In a robot vacuum, air leaves the dust bin through a wide, low window and must turn upward into a fan; this part is the passage between them, 150,000 a year. With the fan's axis as origin, x toward the bin and z = 0 at the underside of the fan's glass-filled PBT plate, the inlet in that plate is 28 mm across, and the bin's rear wall stands at x = 43.9 with a window 76 mm wide from z = -12 to -2.5, sealed by a foam frame 3 mm wide and 6 thick that needs about 1.2 mm of squeeze. The chassis floor lies at z = -19.5, rising to -17.2 at x = -22, posts 8 mm across stand at (20, ±49) and (-41, 26), suction is about 1 kPa, and the joint to the plate must stay airtight.

The passage must not throttle the fan. The bin's window has 76 x 9.5 = 720 mm², the fan's inlet 616, so I keep the full window and let nothing between the two get narrower.

The duct is a shallow tray, open at the top, where the fan's plate becomes its roof. It is 88 mm wide at the window and tapers to a rounded end behind the inlet, which leads the air in from both sides and passes between the posts. The outside is 16.6 mm deep, which stays above the rising floor. Inside, 14.6 mm remain under the inlet: 88 x 14.6 = 1,280 mm² round its edge.

The front face stands at x = 39.2 and gives the foam frame a flat land with the right squeeze. Above the window this land is only 2.5 mm high, so the top 0.5 mm of the frame laps over the joint on to the edge of the fan's plate, which is flush with it. A slide in the mould draws the window.

I choose PBT-GF30 because the plate is made of it: the rim, 1.8 to 2.6 mm wide, can be welded on ultrasonically, which needs no gasket or screws. A flat rim on the flat plate would have nothing to start the melt and couldn't be relied on to be airtight, so a ridge runs all round the middle of the rim, 0.5 mm high and 0.7 wide at its foot, with flanks at 60 degrees to each other and a tip 0.1 wide. It melts to a film about 0.1 mm thick, which lowers the duct by as much and leaves 0.5 over the rising floor. PBT sets fast, so the first welds must still be tested for leaks at 1 kPa. Over the window the rim is a strip 2.5 mm high that spans 76 and would bend away under the welding force, so the welding nest has a tongue that slides in through the window and holds it up.

The model, in build123d:

```python
"""Fan duct. x and y count from the fan's axis, but z from the ground under the robot: the underside of the fan's plate, z = 0 in the brief, is at FAN_Z = 36 here.
FAN_X and DUCT_FRONT are places along the robot; their difference is the front face's distance from the fan's axis."""

from build123d import *

DRAFT = 0.6
THIN = 2
CORNER_R = 1
OUTLET_Y, OUTLET_Z = 38, (24, 33.5)
FAN_X = -113
FAN_Z = 36
DUCT_FRONT, DUCT_Y, DUCT_Z = -73.8, 44, 19.4
RIDGE_H, RIDGE_TIP = 0.5, 0.1  # ridge that starts the weld: its height, and its width at the tip


def upward(face):
    return face if face.normal_at().Z > 0 else -face


def outline(*corners):
    """A flat face through corners (x, y) or (x, y, radius)."""
    face = upward(Face(Wire.make_polygon([c[:2] for c in corners])))
    for x, y, radius in (c for c in corners if len(c) == 3 and c[2]):
        face = face.fillet_2d(radius, [face.vertices().sort_by_distance((x, y, 0))[0]])
    return upward(face)


def mirrored(*corners):
    """An outline that is symmetric about x, from its +y half."""
    return outline(*corners, *[(c[0], -c[1], *c[2:]) for c in reversed(corners)])


def rect(x0, x1, y0, y1, r=0):
    return outline((x0, y0, r), (x1, y0, r), (x1, y1, r), (x0, y1, r))


def prism(sketch, z0, z1, draft=DRAFT):
    """The sketch at z0, extruded to z1; a positive draft narrows it on the way."""
    solid = Solid.extrude(Pos(0, 0, z0) * sketch, (0, 0, z1 - z0))
    sides = [f for f in solid.faces() if abs(f.normal_at().Z) < 0.5]
    return solid.draft(sides, Plane((0, 0, z0), z_dir=(0, 0, z1 - z0)), draft) if draft else solid


def rounded(solid, z, r):
    """The solid with its edges at that height rounded."""
    return solid.fillet(r, solid.edges().filter_by(lambda edge: all(abs((edge @ t).Z - z) < 0.01 for t in (0, 0.5, 1))))


def along(profile, x0, x1, draft=0):
    """A profile in y and z, extruded along x."""
    return Plane.YZ.location * prism(profile, x0, x1, draft)


def cut(solids):
    add(solids, mode=Mode.SUBTRACT)


def pad(sketch, z0, z1, draft=DRAFT):
    add([prism(s, z0, z1, draft) for s in (sketch if isinstance(sketch, list) else [sketch])])


def hollow(sketch, z0, z1, draft, floor, r=CORNER_R):
    """A pocket whose corner at the floor is rounded."""
    cut(rounded(prism(sketch, z0, z1, draft), floor, r))


def duct_outline(inset=0):
    x = DUCT_FRONT - FAN_X - inset
    return mirrored((x, DUCT_Y - inset, 3 - inset), (x - 9 + inset, DUCT_Y - inset, 6 - inset), (-22 + inset, 17 - inset, 14 - inset))


with BuildPart() as duct:
    pad(duct_outline(), FAN_Z, DUCT_Z)
    hollow(duct_outline(THIN), FAN_Z, DUCT_Z + THIN, DRAFT, DUCT_Z + THIN)
    cut(along(rect(-OUTLET_Y, OUTLET_Y, *OUTLET_Z, 2), DUCT_FRONT - FAN_X + 1, DUCT_FRONT - FAN_X - 3, 1))
    pad(duct_outline((THIN - RIDGE_TIP) / 2) - duct_outline((THIN + RIDGE_TIP) / 2), FAN_Z + RIDGE_H, FAN_Z, -30)  # along the middle of the rim; it melts into the joint

result = duct.part
```
